Each wheel of a small tracked underwater robot turns in one of these bearings, with pool water as its only lubricant. Measured from the mouth of its seat, the bearing goes into a 17.9 mm bore, 17 mm deep, in a plastic tube; a slot 2.7 mm wide and 2.15 mm deep cuts the tube's end at one side. The wheel's journal, of PP or PBT with 30% glass fibre, is 15.75 mm across at its shoulder, which stands 1.6 mm outside the mouth, and loses 0.02 mm of diameter for each millimetre inward over 18 mm. The belt pulls on the wheel with 50 N, centred 1 mm inside the mouth, at up to 53 rpm, in chlorinated or salted water of 15 to 35 °C. We need 160,000 a year.

Acetal slides well on plastic when wet and takes up little water, so the bore keeps its size. The journal's glass fibres can scour it, though, once they show through the moulded skin. Before the bush is released, its wear must be measured against both wheel materials, in chlorinated water at 35 °C. The load is light: 50 N / (16 x 17 mm) = 0.18 MPa on average. The belt pulls only 1.6 mm from the outer end of the bore, so about 3 x 1.6 = 4.8 mm of its length carries the load, with a peak of 2 x 50 N / (16 x 4.8 mm) = 1.3 MPa at that end. At 0.04 m/s that is still light for acetal.

The bush is injection moulded. The pin that forms the bore needs draft, and the journal tapers anyway, so the bore follows it: 16 mm at the outer end and 15.66 mm at the inner. The play is then about 0.26 mm all along, or 0.16 mm once the bush is pressed in.

Split mould halves form the outside, which stays a true 18 mm cylinder and presses into the seat with 0.1 mm of interference. A chamfer at its inner end leads it in.

A 24 x 1 mm flange stops it at the mouth and leaves the wheel's shoulder 0.6 mm of end play. Under the flange a key 2.4 mm wide drops into the slot, so that the bush can't turn if the press fit relaxes.

The model, in CadQuery:

```python
"""Wheel bush. Its bore has the draft of the wheel's journal, so that the play is even all along: 0.26 before the bush is pressed in."""

import cadquery as cq

DRAFT = 1.0
JOURNAL_TAPER = 0.01
BUSH_BORE = 16
BUSH_OD = 18
BUSH_L = 17
BUSH_FLANGE = 24


def bush_key(play):
    """Under the flange; it keeps the bush from turning in its seat."""
    x0, x1 = BUSH_OD / 2 - 0.5, BUSH_FLANGE / 2 - 0.4 + 10 * play
    return (
        cq.Workplane("XY", origin=((x0 + x1) / 2, 0, 0.5))
        .rect(x1 - x0, 2 * (1.2 + play))
        .extrude(-2.5 - play, taper=DRAFT)
    )


r, out, foot = BUSH_BORE / 2, BUSH_OD / 2, 1 - BUSH_L
bush = (
    cq.Workplane("XZ")
    .polyline([
        (r - BUSH_L * JOURNAL_TAPER, foot), (out - 0.35, foot), (out, foot + 0.8), (out, 0),
        (BUSH_FLANGE / 2, 0), (BUSH_FLANGE / 2, 1), (r + 0.4, 1), (r, 0.6),
    ])
    .close()
    .revolve(360, (0, 0, 0), (0, 1, 0))
    .union(bush_key(0))
)

result = bush
```
